A belt pulley outside a robot's wrist turns a small bevel gear inside it, and this shaft joins them. It runs at up to 5,600 rpm, reversing, with 0.32 N m from the motor. Distances are from the point where the two bevel gears' axes cross.

- Bevel gear: 10 mm bore, hub ending at 24 mm, with a 3 mm cross hole at 19.5 mm. The mating gear's shaft comes within 13 mm of the crossing point on its own axis.
- Two ball bearings, 10 mm bore: at 24 to 30 and 35 to 41 mm.
- Pulley: 10 mm bore with a 3 mm keyway, from 41 to 61.5 mm. Its own M4 set screw, at 45 mm, holds it along the shaft.
- A cover lies at 64 mm.
- The gear is fitted first; bearings and pulley follow from the other end.
- Make 300 a year.

All four neighbours have a 10 mm bore, so I keep one diameter from end to end. It can then be ground in one pass, which puts gear, bearings and pulley on the same axis. The torque hardly matters: 0.32 N m on 10 mm is under 2 MPa of shear. C45 bar is enough, unhardened, since nothing rubs on it.

The bar is faced and chamfered, then milled, drilled and ground. It runs from 13 to 62 mm, 49 mm long, and stops 2 mm short of the cover.

At the gear a 3 mm hole goes right through for a pin, which fixes the gear both in turning and along the shaft. At the pulley a keyseat 10 mm long, 3 mm wide and 1.8 mm deep is centred at 52 mm. It starts 6 mm beyond the outer bearing, so the bearing seats stay whole.

CAD program (CadQuery, mm):

```python
"""Cross shaft."""

import cadquery as cq

LEAD_IN = 0.5
PULLEY_X = 97
J6_MODULE = 1
J6_GEAR_TEETH = 80
J6_PINION_TEETH = 32
J6_SHAFT_X = J6_MODULE * (J6_GEAR_TEETH + J6_PINION_TEETH) / 2
MITRE_PIN = 19.5
WRIST_SHAFT_D = 10
PIN_D = 3

CROSS_SHAFT = (13, 62)  # from the mitres' apex
CROSS_KEYSEAT = (PULLEY_X - J6_SHAFT_X + 11, 10, 3, 1.8)


def keyseat(d, middle, length, width, depth):
    return (
        cq.Workplane("YZ", origin=(d / 2 - depth, 0, middle))
        .slot2D(length, width, 90)
        .extrude(depth + 1)
    )


shaft = (
    cq.Workplane("XY", origin=(0, 0, CROSS_SHAFT[0]))
    .circle(WRIST_SHAFT_D / 2)
    .extrude(CROSS_SHAFT[1] - CROSS_SHAFT[0])
    .faces("<Z or >Z")
    .edges()
    .chamfer(LEAD_IN)
)

pin_hole = (
    cq.Workplane("YZ", origin=(0, 0, MITRE_PIN))
    .circle(PIN_D / 2)
    .extrude(WRIST_SHAFT_D, both=True)
)

result = shaft.cut(pin_hole).cut(keyseat(WRIST_SHAFT_D, *CROSS_KEYSEAT))
```
